- Job: closes the front bearing of a servo motor and centres the motor in the machine.
- Datum: the motor's mounting face, z rearward into the motor.
- Machine register: 114.3 mm bore for an h7 pilot, 3 mm deep, in front of the datum.
- Motor flange: recess of 114.312 ± 0.012 mm with its floor at z 6; M5 threads 10 mm deep on a 104 mm circle at 45°.
- Bearing: outer ring 90 mm across, front face at z 9.5, in a 90.02 mm seat that begins at z 8.5. The ring must not be clamped.
- A retaining ring on the shaft sweeps 50 mm across from z 7.75 back.
- Shaft: 39.9 mm here. Users may add a 40 x 60 x 7 mm oil seal from the front.
- Load: 980 N outward thrust plus 180 N of spring force, through the bearing's ring.
- Quantity: 20,000 a year.

One diameter does both fits. It is turned to 114.288 mm, held within 0.012 mm, and runs from the recess floor at z 6 out to z −3. The pilot can then lie off the recess's axis only by half the play between cover and recess, (114.324 − 114.276)/2 = 0.024 mm at most.

The back seats on the flange. A spigot of 89.5 mm ends at z 9.4, 0.1 mm short of the bearing's ring, so screwing the cover down doesn't bend it. Inside the spigot the back is hollow and clears the retaining ring.

At 20,000 a year it is die-cast in A380. Eight pockets in the face, 6 mm deep, and four in the back keep the walls thin. The M5 heads sit in notches open to the rim, 0.5 mm below the front. Each screw carries (980 + 180)/4 = 290 N. The oil seal gets a 60 mm bore, 7.5 mm deep, and the shaft passes through 42 mm.

The part in CadQuery (millimetres):

```python
"""Bearing cover. One turned diameter fits the flange's recess and stands out as the pilot; the spigot locates the front bearing's outer ring."""

import math
import cadquery as cq

PILOT_D, PILOT_H = 114.3, 3  # 114.3 h7 x 3, the standard register of 176 and 180 mm servo flanges with PCD 200; the bearing cover forms it
STOCK = 0.5
CAST_R = 1.5
LEAD_IN = 0.5
FRONT_AT = 9.5
CAP_SEAT_AT, CAP_PLAY = 6, 0.012  # the cover lies this much under the pilot's size, and its recess this much over
RING_PLAY = 0.1  # in front of the outer ring, so that the cover seats on the flange and its pilot stays true; the wave spring holds the ring against the cover
CAP_BACK, CAP_END = CAP_SEAT_AT, FRONT_AT - RING_PLAY
CAP_SCREW_R = 52
CAP_SCREW_HOLE = 5.5
CAP_NOTCH_W = 15
CAP_SCREW_AT = 2.5
POCKET_R0, POCKET_R1, POCKET_RIB, POCKET_ANGLE, POCKET_DEEP, POCKET_EDGE_R = 34.5, 53, 4, 27.5, 6, 1
SEAL_SEAT_D, SEAL_SEAT_DEEP, PASSAGE_D = 60, 7.5, 42  # seat for an optional DIN 3760 oil seal 40 x 60 x 7
LIP_D = 81
CAP_SPIGOT_D = 89.5


def polar(radius, angle):
    return radius * math.cos(math.radians(angle)), radius * math.sin(math.radians(angle))


def outline(points):
    """A face through (u, v) corners; a third number rounds that corner."""
    corners = [p[:2] for p in points]
    s = cq.Sketch().polygon([*corners, corners[0]])
    for u, v, r in (p for p in points if len(p) > 2):
        s = s.reset().vertices(cq.selectors.NearestToPointSelector((u, v, 0))).fillet(r)
    return s.reset()


def turned(points):
    """A half section through (radius, z) corners, revolved about z."""
    return cq.Workplane("XZ").placeSketch(outline(points)).revolve(360, (0, 0, 0), (0, 1, 0))


def cast_pocket(field, top, floor, angle):
    """What a die forms between ribs: the field at top, narrowing toward floor, rounded there."""
    return (
        cq.Workplane("XY", origin=(0, 0, top))
        .placeSketch(field)
        .extrude(floor - top, taper=angle)
        .faces(">Z" if floor > top else "<Z")
        .edges()
        .fillet(CAST_R)
    )


CAP_R = (PILOT_D - CAP_PLAY) / 2
CAP_BACK_CUT = [(CAP_SPIGOT_D / 2 - LEAD_IN, CAP_END), (CAP_SPIGOT_D / 2, CAP_END - LEAD_IN), (CAP_SPIGOT_D / 2, CAP_BACK), (CAP_R - LEAD_IN, CAP_BACK), (CAP_R, CAP_BACK - LEAD_IN)]
CAP_PILOT_CUT = [(CAP_R - LEAD_IN, -PILOT_H), (CAP_R, LEAD_IN - PILOT_H)]
SEAL_SEAT = [(SEAL_SEAT_D / 2 + LEAD_IN, -PILOT_H), (SEAL_SEAT_D / 2, LEAD_IN - PILOT_H), (SEAL_SEAT_D / 2, SEAL_SEAT_DEEP - PILOT_H),
             (PASSAGE_D / 2, SEAL_SEAT_DEEP - PILOT_H), (PASSAGE_D / 2, CAP_SEAT_AT + 1)]


def cover_core():
    """One of four pockets in the bearing cover's back, which thin it between the pockets in its face"""
    field = cq.Sketch().push([(POCKET_R0 + 2, 0)]).rect(6, CAP_NOTCH_W).reset().vertices().fillet(2.5).reset()
    return cast_pocket(field, CAP_BACK + STOCK + 1, 0, 3)


def face_pocket():
    """One of eight pockets in the bearing cover's face, beside the rib on the x axis"""
    rib = POCKET_RIB / 2
    wedge = [(rib / math.tan(math.radians(POCKET_ANGLE)), rib), (PILOT_D, rib), polar(PILOT_D, POCKET_ANGLE)]
    field = outline(wedge).circle(POCKET_R1, mode="i").circle(POCKET_R0, mode="s").reset().vertices().fillet(3).reset()
    return cast_pocket(field, -PILOT_H, POCKET_DEEP - PILOT_H, 10)


def bearing_cover_casting():
    """The pocketed bearing cover as cast; the die parts at its back."""
    back, end, floor, spigot = CAP_BACK + STOCK, CAP_END + STOCK, SEAL_SEAT_DEEP - PILOT_H - STOCK, CAP_SPIGOT_D / 2 + STOCK
    p = turned([(SEAL_SEAT_D / 2 - STOCK, -PILOT_H), (CAP_R + STOCK - 0.2, -PILOT_H), (CAP_R + STOCK + 0.2, back), (spigot + 0.2, back, 0.5), (spigot, end),
                (LIP_D / 2, end), (LIP_D / 2 - 0.3, back, 1), (PASSAGE_D / 2 - STOCK - 0.3, back), (PASSAGE_D / 2 - STOCK, floor),
                (SEAL_SEAT_D / 2 - STOCK - 0.4, floor, 1)])

    pocket = face_pocket()
    for side in (pocket, pocket.mirror("XZ")):
        for k in range(4):
            p = p.cut(side.rotate((0, 0, 0), (0, 0, 1), 90 * k))
    # the pockets' mouths, without the face's two full circles
    p = p.faces("<Z").edges().filter(lambda e: e.Length() < PILOT_D).fillet(POCKET_EDGE_R)

    core = cover_core()
    for k in range(4):
        p = p.cut(core.rotate((0, 0, 0), (0, 0, 1), 45 + 90 * k))

    notches = (
        cq.Workplane("XY", origin=(0, 0, -PILOT_H))
        .polarArray(CAP_SCREW_R + 10, 45, 360, 4)
        .slot2D(20 + CAP_NOTCH_W, CAP_NOTCH_W)
        .extrude(CAP_SCREW_AT + PILOT_H, taper=4)
    )
    screw_holes = (
        cq.Workplane("XY", origin=(0, 0, CAP_SCREW_AT))
        .polarArray(CAP_SCREW_R, 45, 360, 4)
        .circle((CAP_SCREW_HOLE + 0.4) / 2)
        .extrude(back - CAP_SCREW_AT, taper=3)
    )
    return p.cut(notches).cut(screw_holes)


result = (
    bearing_cover_casting()
    .cut(turned([(0, CAP_END), *CAP_BACK_CUT, *CAP_PILOT_CUT[::-1], (CAP_R + 2, -PILOT_H), (CAP_R + 2, CAP_END + 2), (0, CAP_END + 2)]))
    .cut(turned([(0, -PILOT_H), *SEAL_SEAT, (0, CAP_SEAT_AT + 1)]))
)
```
